A hand numbering stamp needs a frame that guides and encloses its moving head; coordinates are x right, y back and z up in mm, from the middle of the stamp at paper level. Between the legs, parts up to 46 wide, and 46.6 at the pad pivots, move: a shaft 4.95 thick and 51.9 long travels with its ends in the legs at y 4.5, z 15 to 45, and 3 mm pad pivots reach x ±25.7 at y −13, z 29, all entering from below. On top, at y 4.5, z 74.5, a collar (12.4 spigot, 20.3 flange) takes 150 N; at z 67 a retainer (holes ±12.5, 4.5) covers a sliding catch 14 wide and 1.2 thick that moves 1.25 forward to lock the head's 8 mm rod and then rises 0.9, with a 3 mm spring in front and a 9 wide stem out through the back, and holds the 1.8 thick ears of a flap 18.6 wide (holes −16.15 and 12.65, −12.2), while a 1.5 base closes the feet (holes ±26.2, −7 and 14.8); offices buy 20,000 a year.

Guides, seats and screw posts in one piece, 20,000 times a year, call for a zinc die casting, nickel plated. It is an inverted U that narrows from 57.5 × 35.4 mm at the foot to 55 × 34 mm at the top, so it leaves the die freely.

The shaft's grooves are milled. Even half a degree of draft would open each flank 0.4 mm over the 45 mm that they run at full depth. They are 5.1 mm wide and 52 mm apart at their floors, and about 2 mm of wall remains behind their upper ends.

The roof is 2.5 mm thick. Posts, guides for the catch and a ledge behind the lifted catch hang from it, and the collar's seat is bored through at 12.5 mm. Each pad pivot rises in a slot open at the foot. A dovetail below it takes a strip that keeps the pin up. Eight M2 holes are tapped from below, four for the base, two for the retainer and two for the flap.

The part in FreeCAD (millimetres):

```python
"""Frame."""

import math

import FreeCAD as App
import Part
from FreeCAD import Vector

DRAFT = 0.6
M2 = 2
M2_DEPTH = 6
BASE_T = 1.5
TOP, CEILING, LINTEL = 74.5, 72, 67
FRAME_FOOT, FRAME_TOP = (57.5, 35.4), (55, 34)
LEG_FOOT, LEG_TOP, SKIRT_Y = 23.8, 23.1, 14.5
BASE_SCREWS = [(x, y) for x in (-26.2, 26.2) for y in (-7, 14.8)]
GUIDE_X, GUIDE_W, GUIDE_TOP, GUIDE_RUN_OUT = 26, 5.1, 47, 10  # grooves for the shaft's ends
DOVETAIL_X, STRIP_GATE_Z, GATE_ROOM = GUIDE_X + 0.55, 3.5, 0.7  # a pocket in the dovetail's floor takes the vestige of the pivot strip's gate
TAP_CHAMFER = 2.6
AXIS_Y = 4.5
FLAP_X = -1.75
FLAP_W = 18.6
KNUCKLE_Y, EAR_Y, EAR_T = -11.4, (-14.35, -10), 1.8
SPRING_D = 3
FLAP_SCREWS = [(FLAP_X + x, -12.2) for x in (-14.4, 14.4)]
RETAINER_SCREWS = [(x, AXIS_Y) for x in (-12.5, 12.5)]
PIVOT = (-13, 29)
PIN_D = 3
ROD_D = 8
GROOVE_D = 6.5
COLLAR_FIT = 12.5
CATCH_T = 1.2
CATCH_W = 14
CATCH_STEM = 9
CATCH_Y = (-2.5, 22.5)
CATCH_PLAY = 0.5
CATCH_Z = LINTEL + 0.05
CATCH_SPRING_Y = -8.7
CATCH_LIFT = 0.9  # the rod lifts the catch in front of a ledge, so that a knock can't free it
NOTCH_X = (FLAP_X - FLAP_W / 2 - 0.08, FLAP_X + FLAP_W / 2 + 0.08)
FLAP_TAP_DEPTH = 4.5
CATCH_TRAVEL, CATCH_TOP = CATCH_PLAY + (ROD_D - GROOVE_D) / 2, CATCH_Z + CATCH_T


def around(middle, length):
    """The range of this length around a middle."""
    return middle - length / 2, middle + length / 2


def rounded(x, y, z, radius):
    """A rectangle with round corners."""
    left, right = x[0] + radius, x[1] - radius
    front, back = y[0] + radius, y[1] - radius
    corners = [(right, back), (left, back), (left, front), (right, front)]
    arcs = [
        Part.makeCircle(radius, Vector(cx, cy, z), Vector(0, 0, 1), 90 * i, 90 * i + 90)
        for i, (cx, cy) in enumerate(corners)
    ]
    edges = []
    for arc, following in zip(arcs, arcs[1:] + arcs[:1]):
        edges += [arc, Part.makeLine(arc.Vertexes[-1].Point, following.Vertexes[0].Point)]
    return Part.Wire(edges)


def between(x, y, z):
    """A rectangle from x[0] to x[1] and y[0] to y[1], at height z."""
    return polygon([(x[0], y[0], z), (x[1], y[0], z), (x[1], y[1], z), (x[0], y[1], z)])


def polygon(points):
    """A closed polygon."""
    return Part.makePolygon([Vector(*p) for p in points + points[:1]])


def tapered(x, y, z, height, taper=1, radius=0):
    """A block that narrows from z on, downwards if the height is negative."""
    inset = abs(height) * math.tan(math.radians(taper))
    end_x, end_y = (x[0] + inset, x[1] - inset), (y[0] + inset, y[1] - inset)
    if radius:
        wires = [rounded(x, y, z, radius), rounded(end_x, end_y, z + height, radius - inset)]
    else:
        wires = [between(x, y, z), between(end_x, end_y, z + height)]
    return Part.makeLoft(wires, True)


def round_top(solid, radius):
    """Fillet the top edges that run along y."""
    top = solid.BoundBox.ZMax
    edges = [
        e for e in solid.Edges if e.BoundBox.ZMin > top - 0.01 and e.BoundBox.YLength > 1
    ]
    return solid.makeFillet(radius, edges)


def dovetail():
    """The groove in the right leg below the pad carrier's pivot."""
    mouth, floor = PIN_D / 2 + 0.6, PIN_D / 2 + 1.2
    x0, x1, draw = LEG_FOOT - 0.1, DOVETAIL_X, 0.5
    y, top = PIVOT[0], PIVOT[1] - PIN_D / 2 - 0.05
    return Part.makeLoft([
        polygon([
            (x0, y - mouth, BASE_T),
            (x1, y - floor, BASE_T),
            (x1, y + floor, BASE_T),
            (x0, y + mouth, BASE_T),
        ]),
        polygon([
            (x0 - draw, y + draw - mouth, top),
            (x1 - draw, y + draw - floor, top),
            (x1 - draw, y + floor - draw, top),
            (x0 - draw, y + mouth - draw, top),
        ]),
    ], True)


def frame_outside():
    foot = between(around(0, FRAME_FOOT[0]), around(0, FRAME_FOOT[1]), BASE_T)
    top = between(around(0, FRAME_TOP[0]), around(0, FRAME_TOP[1]), TOP)
    block = Part.makeLoft([foot, top], True)
    return block.makeFillet(0.8, [e for e in block.Edges if e.BoundBox.ZMax > BASE_T + 0.1])


frame = frame_outside()

# room between the legs
y = -FRAME_FOOT[1]
room = Part.Face(polygon([
    (LEG_FOOT, y, BASE_T),
    (LEG_TOP, y, LINTEL),
    (-LEG_TOP, y, LINTEL),
    (-LEG_FOOT, y, BASE_T),
])).extrude(Vector(0, 2 * FRAME_FOOT[1], 0))
frame = frame.cut(round_top(room, 2.5))

# hollow top
frame = frame.cut(tapered(
    around(0, 2 * LEG_TOP - 0.2),
    around(0, 2 * SKIRT_Y + 0.1),
    LINTEL - 3,
    CEILING - LINTEL + 3,
    radius=1,
))

# seats of the flap's ears
for (x, y), side in zip(FLAP_SCREWS, (1, -1)):
    frame = frame.fuse(tapered(
        around(x + side * 1.1, 7.4),
        around(y - 0.3, 5.8),
        CEILING,
        LINTEL + EAR_T - CEILING,
        radius=1,
    ))

# guides of the catch, housing of its spring
for x in (-1, 1):
    frame = frame.fuse(tapered(
        around(x * (CATCH_W / 2 + 1.1), 1.8), around(AXIS_Y + 4.5, 13), CEILING, LINTEL - CEILING
    ))
frame = frame.fuse(tapered(
    (-2.9, 2.9),
    (EAR_Y[1] + 0.1, CATCH_Y[0] - CATCH_TRAVEL - 0.2),
    CEILING,
    LINTEL - CEILING,
))

# bosses of the retainer's screws
for x, y in RETAINER_SCREWS:
    frame = frame.fuse(Part.makeCone(2.2, 2.35, CEILING - LINTEL, Vector(x, y, LINTEL)))

# boss of the collar
boss_r, boss_h = COLLAR_FIT / 2 + 1.5, CEILING - CATCH_TOP - CATCH_LIFT
frame = frame.fuse(Part.makeCone(
    boss_r - boss_h * math.tan(math.radians(1)),
    boss_r,
    boss_h,
    Vector(0, AXIS_Y, CATCH_TOP + CATCH_LIFT),
))

# ledge behind the lifted catch
frame = frame.fuse(tapered(
    (-CATCH_W / 2 - 1, CATCH_W / 2 + 1),
    (SKIRT_Y - CATCH_TRAVEL + 0.2, SKIRT_Y + 1),
    CEILING,
    CATCH_TOP + 0.15 - CEILING,
))

# notch for the flap, wider towards the bottom
notch_depth = TOP - LINTEL + 1
spread = notch_depth * math.tan(math.radians(DRAFT))
frame = frame.cut(tapered(
    (NOTCH_X[0] - spread, NOTCH_X[1] + spread),
    (-FRAME_FOOT[1] - spread, KNUCKLE_Y + 0.2 + spread),
    TOP - notch_depth,
    notch_depth,
    DRAFT,
))

# room for the catch's spring and stem
frame = frame.cut(Part.makeBox(
    SPRING_D + 0.4, -CATCH_SPRING_Y, SPRING_D, Vector(-SPRING_D / 2 - 0.2, CATCH_SPRING_Y, LINTEL)
))
frame = frame.cut(Part.makeBox(
    CATCH_STEM + 0.4,
    8,
    CATCH_T + CATCH_LIFT + 0.2,
    Vector(-CATCH_STEM / 2 - 0.2, FRAME_TOP[1] / 2 - 4, LINTEL),
))

for side in (1, -1):
    for y in (-2.2, 10.2):  # flutes inside the legs
        x = side * LEG_FOOT
        foot = rounded(around(x, 5.2), around(y, 4), BASE_T, 1)
        head = rounded(around(x, 5.2 - 1.3), around(y, 4 - 1.3), LINTEL - 2, 1)
        frame = frame.cut(Part.makeLoft([foot, head], True))
    frame = frame.cut(dovetail() if side > 0 else dovetail().mirror(Vector(), Vector(1, 0, 0)))
    frame = frame.cut(tapered(
        around(side * DOVETAIL_X, 2 * GATE_ROOM),
        around(PIVOT[0], 3.4),
        BASE_T,
        2 * (STRIP_GATE_Z - BASE_T),
        radius=0.5,
    ))

# slot for the pivot's pin
r = (PIN_D + 0.2) / 2
y, low, high = PIVOT[0], PIVOT[1] - 2, PIVOT[1]
a, b = Vector(-GUIDE_X, y - r, low), Vector(-GUIDE_X, y + r, low)
c, d = Vector(-GUIDE_X, y + r, high), Vector(-GUIDE_X, y - r, high)
slot = Part.Wire([
    Part.Arc(a, Vector(-GUIDE_X, y, low - r), b).toShape(),
    Part.makeLine(b, c),
    Part.Arc(c, Vector(-GUIDE_X, y, high + r), d).toShape(),
    Part.makeLine(d, a),
])
frame = frame.cut(Part.Face(slot).extrude(Vector(2 * GUIDE_X, 0, 0)))

# grooves for the shaft's ends
grooves = Part.makeBox(
    2 * GUIDE_X, GUIDE_W, GUIDE_TOP + GUIDE_RUN_OUT, Vector(-GUIDE_X, AXIS_Y - GUIDE_W / 2, 0)
)
frame = frame.cut(round_top(grooves, GUIDE_RUN_OUT))

# hole for the collar
frame = frame.cut(Part.makeCylinder(COLLAR_FIT / 2, TOP - LINTEL, Vector(0, AXIS_Y, LINTEL)))

# taps, all from below
for points, z, depth in (
    (BASE_SCREWS, BASE_T, M2_DEPTH),
    (RETAINER_SCREWS, LINTEL, M2_DEPTH),
    (FLAP_SCREWS, LINTEL + EAR_T, FLAP_TAP_DEPTH),
):
    for x, y in points:
        frame = frame.cut(Part.makeCylinder(M2 / 2, depth, Vector(x, y, z)))
for x, y in RETAINER_SCREWS:
    frame = frame.cut(Part.makeCone(TAP_CHAMFER / 2, 0, TAP_CHAMFER / 2, Vector(x, y, LINTEL)))

result = frame.removeSplitter()
Part.show(result)
```
